Two thin-walled rails tie the tail float of a paddy robot to its hull. Where each rail first crosses the tail, a piece must hold it down and sideways without the fixing crushing it. The rail is an aluminium tube 15 mm wide and 20 mm high with 1.2 mm walls, lying on the float's deck; it has a 5.5 mm hole from top to bottom, right over an M5 threaded anchor that is flush with the deck and takes 10 mm of screw. Hauling the robot ashore can lift one rail here with 120 N. The place is wet and sunny, and 100 pieces a year are needed.

A screw straight through the rail would dent its 1.2 mm walls. The clip is therefore a saddle whose cheeks stand on the deck and whose roof keeps the screw's head off the rail. Its channel is 20 mm high, like the rail, so both carry the screw's force, and the rail's upright sides, some ten times as stiff as the plastic cheeks, take most of it. The roof is twice as stiff as the rail's top wall, so it keeps most of the force off the middle of that wall and spreads it over about 20 mm of the sides. The screw is done up to 0.7 N m and no more: that gives about 700 N, or 15 N/mm² in the two 1.2 mm sides, where the tube stands about 170.

The channel is 15.4 mm wide, 0.4 mm more than the rail. The cheeks are 3.8 mm thick and the roof is 5 mm. Lifting presses the rail against this roof, right under the screw head. An M5 x 35 screw passes the 25 mm of height and leaves 10 mm for the anchor.

The section is the same along most of the 64 mm length, and the aft end slopes down to 6 mm. So it prints standing on its front face without support. ASA is chosen for the sun. The long top edges have 3 mm chamfers.

The model, in build123d:

```python
"""Tail clip."""

from build123d import *

CLEAR = {2.9: 3.2, 3.5: 4, 4: 4.5, 4.2: 4.5, 5: 5.5, 6: 6.6}  # clearance holes by screw size
RAIL_B = 15
RAIL_H = 20
SADDLE_B, SADDLE_TOP, SADDLE_PLAY = 23, 5, 0.4


def block(xs, ys, zs, mode=Mode.ADD):
    with Locations((xs[0], ys[0], zs[0])):
        Box(xs[1] - xs[0], ys[1] - ys[0], zs[1] - zs[0], align=Align.MIN, mode=mode)


def wide(size):
    return -size / 2, size / 2


def posts(points, d, z0, z1, mode=Mode.ADD, plane=Plane.XY):
    with Locations(*[plane.location * Pos(x, y, (z0 + z1) / 2) for x, y in points]):
        Cylinder(d / 2, z1 - z0, mode=mode)


def holes(points, d, z0, z1, plane=Plane.XY):
    posts(points, d, z0, z1, Mode.SUBTRACT, plane)


def outline(points, radius=0, plane=Plane.XY):
    with BuildSketch(plane) as sketch:
        with BuildLine():
            Polyline(*points, close=True)
        make_face()
        if radius:
            fillet(sketch.vertices(), radius)
    return sketch.sketch


def side_profile(points, width, y=0):
    """Extrudes a profile of (x, z) evenly about y."""
    extrude(outline(points, plane=Plane.XZ.offset(-y)), width / 2, both=True)


CENTRE = [(0, 0)]

top = RAIL_H + SADDLE_TOP
with BuildPart() as clip:
    side_profile([(-24, 0), (40, 0), (40, 6), (20, top), (-24, top)], SADDLE_B)
    chamfer(clip.edges().filter_by(Axis.X).group_by(Axis.Z)[-1], 3)
    block((-24, 40), wide(RAIL_B + SADDLE_PLAY), (0, RAIL_H), Mode.SUBTRACT)
    holes(CENTRE, CLEAR[5], 0, top)

result = clip.part
```
